- Job: form the bolted, oil-tight upper joint of a gear drum that turns at 141 rpm. Datum: the drum's axis and one radial line.
- Below: a 5052 aluminium wall, 722 mm outside and 710 mm inside, its height cut to suit.
- Above: a steel lid, 760 mm across and 10 mm thick. It has sixteen 9 mm holes for M8 × 25 screws on a 742 mm circle, the first 11.25° from the line.
- On the same circle, at 0° and 180°, the lid has 8.5 mm holes for two 8 mm dowels that stand in this part.
- Seal: an O-ring, 714 mm inside, 3 mm cord.
- Gears are lowered through it and reach out to 351 mm radius.
- Load: 3640 N upward through the wall, with gear oil thrown against it.
- 200 a year.

The joint has to seal after welding, so flatness decides how this ring is made. I use 5052, the wall's own alloy, laser-cut from thicker plate. It is welded on first, then faced to 12 mm and grooved in one set-up.

The 708 mm bore lets the gears past with 3 mm to spare all round. The outside matches the lid at 760 mm.

The groove is 4 mm wide and 2.3 mm deep, which squeezes the 3 mm cord by 0.7 mm. It lies inside the screw circle, and 6.5 mm of metal separates it from the threads.

The sixteen M8 threads run right through. That is safe because they stand 6 mm outside the wall, where there is no oil. Twelve millimetres of thread suits aluminium, and the 3640 N presses the joint shut, so the screws mainly squeeze the seal. Two reamed 7.98 mm holes grip the dowels that guide the lid down.

The model, in CadQuery:

```python
"""Case rim."""

import cadquery as cq

DOWEL_SEAT = 7.98  # reamed, for a pressed 8 mm dowel
O_GROOVES = {1.5: (1.2, 2), 2.5: (2, 3.15), 3: (2.3, 4)}  # O-ring cord: depth, width
CASE_D = 760
RIM_T = 12
RIM_BORE = 708
LID_PCD = 742
LID_SEAL = (714, 3)

SIDES = (-1, 1)
LID_GROOVE = [sum(LID_SEAL) + way * O_GROOVES[LID_SEAL[1]][1] for way in SIDES] + [O_GROOVES[LID_SEAL[1]][0]]  # inside, outside, depth

inside, outside, depth = LID_GROOVE

rim = (
    cq.Workplane("XY")
    .circle(CASE_D / 2)
    .circle(RIM_BORE / 2)
    .extrude(RIM_T)
    .faces(">Z")
    .workplane(origin=(0, 0, 0))
    .polarArray(LID_PCD / 2, 11.25, 360, 16)
    .hole(8)
    .faces(">Z")
    .workplane(origin=(0, 0, 0))
    .polarArray(LID_PCD / 2, 0, 360, 2)
    .hole(DOWEL_SEAT)
    .faces(">Z")
    .workplane(origin=(0, 0, 0))
    .circle(outside / 2)
    .circle(inside / 2)
    .cutBlind(-depth)
)

result = rim
```
